In a hub motor for a small robot's wheel, this part joins the two end covers, holds the magnets and closes their magnetic circuit. It turns round a fixed stator.

Requirements, with z = 0 at the inner cover's seat:
- The covers seat at z = 0 and z = 30. Each centres on a spigot of 107.96 mm diameter, 2.5 mm long.
- Each cover is 3 mm thick and has six 3.4 mm holes on a 115 mm circle.
- A ring of 30 magnets, 107.9 mm outside diameter, is glued in from z = 7 to 27.
- Peak torque 4 N m; wheel load 63 N, with knocks of five times that.
- Nothing else comes within 130 mm diameter.
- Indoor use; 4,000 a year.

The magnets need iron behind them, so the ring is mild steel, turned from tube to save boring out a solid bar. The bore is 108 mm, which centres both spigots with 0.04 mm of play and takes the magnets.

The wall is 7 mm, giving 122 mm outside. The flux alone would need less: half a pole is 5.7 mm wide at the bore, so the field in the wall stays below that at the magnets. The screws decide. An M3 thread in each end face, on the 115 mm circle, leaves 2 mm of steel on either side.

The six threads at each end are 7 mm deep in 9.5 mm drillings, so 11 mm stays solid between them. At 4 N m the six screws share 4,000 / 57.5 = 70 N, which friction under their heads carries easily. All rims have 0.5 mm chamfers, so covers and magnets start easily.

The model, in CadQuery:

```python
"""Rotor ring. The inner cover's seat, z = 0 in the requirements, lies at z = 9 here."""

import cadquery as cq

RING_R0, RING_R1, RING_Z = 54, 61, (9, 39)
BOLT_R, BOLTS = 57.5, 6
UP = 1
DOWN = -1

RING_TAP = (7, 9.5)  # depth of the thread and of the drill

z0, z1 = RING_Z
ring = (
    cq.Workplane("XY", origin=(0, 0, z0))
    .circle(RING_R1)
    .circle(RING_R0)
    .extrude(z1 - z0)
    .edges("%CIRCLE")
    .chamfer(0.5)
)

for z, way in ((z0, UP), (z1, DOWN)):
    for d, depth in zip((3, 2.5), RING_TAP):
        holes = (
            cq.Workplane("XY", origin=(0, 0, z))
            .polarArray(BOLT_R, 30, 360, BOLTS)
            .circle(d / 2)
            .extrude(way * depth)
        )
        ring = ring.cut(holes)

result = ring
```
